- Carries the video antenna behind a quadcopter's tail, leaning 45° up and back.
- Datum: the axis of the tail post, z = 0 at the upper plate's inner face, z downward, y forward.
- Post: 5 mm round, knurled over its middle 10 mm, and 19 mm long between two plates, which end about 4.4 mm behind its axis.
- Antenna: 3.5 mm round stem, fitted by the owner without dismantling the tail. A cable tie may be used.
- It must bend in a crash rather than break the antenna or the post.
- No screws of its own.
- 2,000 a year. The mould must be cheap, so it may have no slides; the shop prints no flexible plastic.

Bending without breaking points to TPU. The piece is a sleeve, a yoke and a raked clip in one moulding.

The sleeve's bore is 4.6 mm at its tightest, so the 5 mm post stretches it and it grips. It fills the 19 mm between the plates, which keep it from sliding off.

A closed tube at 45° would need a slide in the mould. I leave the clip open along one side instead: a straight-pull mould forms its 3.3 mm bore, and the owner presses the 3.5 mm stem in from that side. A cable tie round the clip, between two collars, keeps the stem in. The clip is 17.3 mm long, and its tip is centred 16.3 mm behind the post's axis, well past the plates.

The sleeve has 1° of draft outside and half a degree in the bore, both running from the yoke's level, where the mould parts.

The model, in build123d:

```python
"""Antenna holder. A sleeve on the tail standoff, a yoke and a split clip. The antenna's stem is pressed into the clip and tied between its collars."""

import math
from build123d import *

STANDOFF_L = 19
SLEEVE_D, SLEEVE_BORE = 7.6, 4.6  # stretched over the standoff's knurl
YOKE_T = 2.5
TUBE_TIP_Y, TUBE_TIP_Z, TUBE_RAKE = -16.3, 1.3, 45  # from the standoff's end
TUBE_L, TUBE_D, TUBE_BORE = 17.3, 6.2, 3.3  # grips a 3.5 antenna stem
COLLAR_D, COLLAR_W, COLLAR_STARTS = 7.2, 3.4, (1.4, 5.8)  # a 2 mm cable tie lies between them
SLIT_W, SLIT_MOUTH, SLIT_OPEN = 0.7, 1.2, 4.2
SLIT_FLOOR = 0.6
DRAFT = 1  # the TPU fittings are moulded, as the shop prints no TPU


def turned(x, y, angle):
    """The point (x, y) turned about the origin."""
    c, s = math.cos(math.radians(angle)), math.sin(math.radians(angle))
    return x * c - y * s, x * s + y * c


def flip_x(corners):
    return [(-x, y, r) for x, y, r in reversed(corners) if x]


def rounded(corners):
    """A flat face inside corners (x, y, radius)."""
    with BuildSketch() as sketch:
        Polygon(*[(x, y) for x, y, _ in corners], align=None)
        for x, y, radius in corners:
            if radius:
                fillet(sketch.vertices().sort_by_distance((x, y, 0))[0], radius)
    face = sketch.face()
    return face if face.normal_at().Z > 0 else -face


def symmetric(half):
    """The face of a half outline and its mirror image."""
    return rounded(half + flip_x(half))


TUBE_PLANE = Plane((0, TUBE_TIP_Y, TUBE_TIP_Z), x_dir=(-1, 0, 0), z_dir=(0, *turned(1, 0, TUBE_RAKE)))
_, TUBE_ROOT_Y, YOKE_TOP = TUBE_PLANE.from_local_coords((0, 0, TUBE_L))


def drafted_post(diameter, angle):
    """As long as a standoff. It has that diameter at YOKE_TOP, the yoke's underside in flight, and narrows from there to both ends; with a negative angle it widens."""
    slope = math.tan(math.radians(angle))
    with BuildPart() as post:
        with BuildSketch(Plane.XZ):
            Polygon((0, 0), *[(diameter / 2 - slope * abs(z - YOKE_TOP), z) for z in (0, YOKE_TOP, STANDOFF_L)], (0, STANDOFF_L), align=None)
        revolve(axis=Axis.Z)
    return post.part


def antenna_tube():
    """The raked tube before its bore, with two round collars."""
    r = TUBE_D / 2
    with BuildPart() as tube:
        with BuildSketch(Plane(TUBE_PLANE.origin, x_dir=TUBE_PLANE.x_dir, z_dir=-TUBE_PLANE.y_dir)):
            Rectangle(r, TUBE_L, align=Align.MIN)
            for start in COLLAR_STARTS:
                with BuildLine():
                    ThreePointArc((r, start), (COLLAR_D / 2, start + COLLAR_W / 2), (r, start + COLLAR_W))
                    Line((r, start + COLLAR_W), (r, start))
                make_face()
        revolve(axis=Axis(TUBE_PLANE.origin, TUBE_PLANE.z_dir))
    return tube.part


yoke = [(2.7, -9.5, 0), (5.8, 0.4, 0.8), (2.6, 3.8, 2)]
spine = [(TUBE_TIP_Y, TUBE_TIP_Z), (TUBE_ROOT_Y, YOKE_TOP), (SLEEVE_D, YOKE_TOP)]
r, flare = TUBE_BORE / 2, COLLAR_D * math.tan(math.radians(2 * DRAFT))
channel = [(r + flare, -COLLAR_D, 0), (r, 0, 0)]  # the bore is open along the side that faces forward and up
slit = [(SLIT_W / 2, r + SLIT_FLOOR, 0), (SLIT_MOUTH / 2, COLLAR_D / 2 + 0.1, 0)]
with BuildPart() as holder:
    extrude(symmetric(yoke), STANDOFF_L)
    with BuildSketch(Plane.YZ):
        Polygon(*[(y, z - YOKE_T) for y, z in spine], *reversed(spine), align=None)
    extrude(amount=SLEEVE_D, both=True, mode=Mode.INTERSECT)
    add(antenna_tube())
    with BuildSketch(TUBE_PLANE):
        Circle(r)
        add([symmetric(channel), symmetric(slit)])
    extrude(amount=TUBE_L + r, mode=Mode.SUBTRACT)
    with BuildSketch(), Locations((0, TUBE_PLANE.from_local_coords((0, TUBE_D / 2, 0)).Y)):
        Rectangle(SLIT_W, 2 * SLIT_OPEN)
    extrude(amount=STANDOFF_L, taper=-DRAFT / 2, mode=Mode.SUBTRACT)
    add(drafted_post(SLEEVE_D, DRAFT))
    add(drafted_post(SLEEVE_BORE, -DRAFT / 2), mode=Mode.SUBTRACT)

result = holder.part
```
